In a polypropylene drain box, a resistivity probe must stay under fresh rinse water while up to 8 l/min falls past it. Measure from the inside corner of floor, end wall and outer side wall. The probe comes through the end wall, 24 mm from the side wall and 17 mm up; its G3/4 thread ends flush with the wall's inner face, and a 13 mm cell reaches 43 mm further in. Water falls from a window 7 to 40 mm from the side wall and 7 to 82 mm from the end. A test port of 10 mm, 50 mm from the side wall and 19 mm up, must stay clear. So must a 26 mm drain in the floor, centred 28.5 mm from the side wall and 26 mm from the end. The box is 57 mm wide inside, with a cross wall 89 mm from the end.

The probe needs a small basin that overflows. I mill it from polypropylene bar, so it can be welded to the box. It is 43 × 80 × 30 mm with 3 mm walls and has no wall toward the probe, since the box's end closes it there. Inside, 37 × 77 mm lies under nearly the whole window.

The rim stands 12.5 mm above the cell, so the cell stays covered. The basin holds about 77 ml, which 8 l/min replaces in 0.6 s, so the reading follows the rinse.

Its underside is 6 mm above the floor, and the overflow runs beneath it to the drain. Only a 6 mm thick foot at the end wall reaches the floor, which lets the weld run right round the probe's port. A recess, 28 mm across and 2.5 mm deep, clears the end of the thread. The 43 mm width stops short of the test port.

The model, in FreeCAD:

```python
"""Probe cup. The rinse water falls into it and runs over its rim; the box's end shuts it at y = 0

Its underside is z = 0, 6 above the box's floor. Its middle is x = 0, 21.5 from the box's outer side wall, which lies toward -x.
REAR_X, BOX_Y, BOX_Z, CUP_Z and PROBE_AT count from the whole machine's origin.
"""

import FreeCAD as App
import Part
from FreeCAD import Vector

REAR_X = -4
Y = Vector(0, 1, 0)
BOX_D = 69
BOX_Y = (-20, 156)
BOX_Z = (694, 868)
BOX_WALL = 6
BOX_END = 12
BOX_X = REAR_X - BOX_D / 2
BOX_INSIDE = (BOX_D - 2 * BOX_WALL, BOX_Y[1] - BOX_Y[0] - 2 * BOX_END)
CUP, CUP_Z, CUP_WALL, CUP_R = (43, 80, 30), 712, 3, 7  # it keeps the probe under water
CUP_FOOT, CUP_RECESS = (6, CUP_Z - BOX_Z[0] - BOX_END), (28, 2.5)
PROBE_AT = (-43, 723)


def pad(size, radius, length, z=0):
    """A rectangle with round corners, extruded."""
    box = Part.makeBox(size[0], size[1], length, Vector(-size[0] / 2, -size[1] / 2, z))
    corners = [e for e in box.Edges if e.BoundBox.ZLength > length / 2]
    return box.makeFillet(radius, corners)


CUP_X = BOX_X + (CUP[0] - BOX_INSIDE[0]) / 2
CUP_PORT = Vector(PROBE_AT[0] - CUP_X, 0, PROBE_AT[1] - CUP_Z)

wide, long, high = CUP
cup = Part.makeBox(wide, long, high, Vector(-wide / 2, 0, 0))
foot = Part.makeBox(wide, CUP_FOOT[0], CUP_FOOT[1], Vector(-wide / 2, 0, -CUP_FOOT[1]))
cup = cup.fuse(foot).removeSplitter()
cup = cup.cut(pad((wide - 2 * CUP_WALL, 2 * (long - CUP_WALL)), CUP_R, high, CUP_WALL))
cup = cup.cut(Part.makeCylinder(CUP_RECESS[0] / 2, CUP_RECESS[1], CUP_PORT, Y))

result = cup
Part.show(result)
```
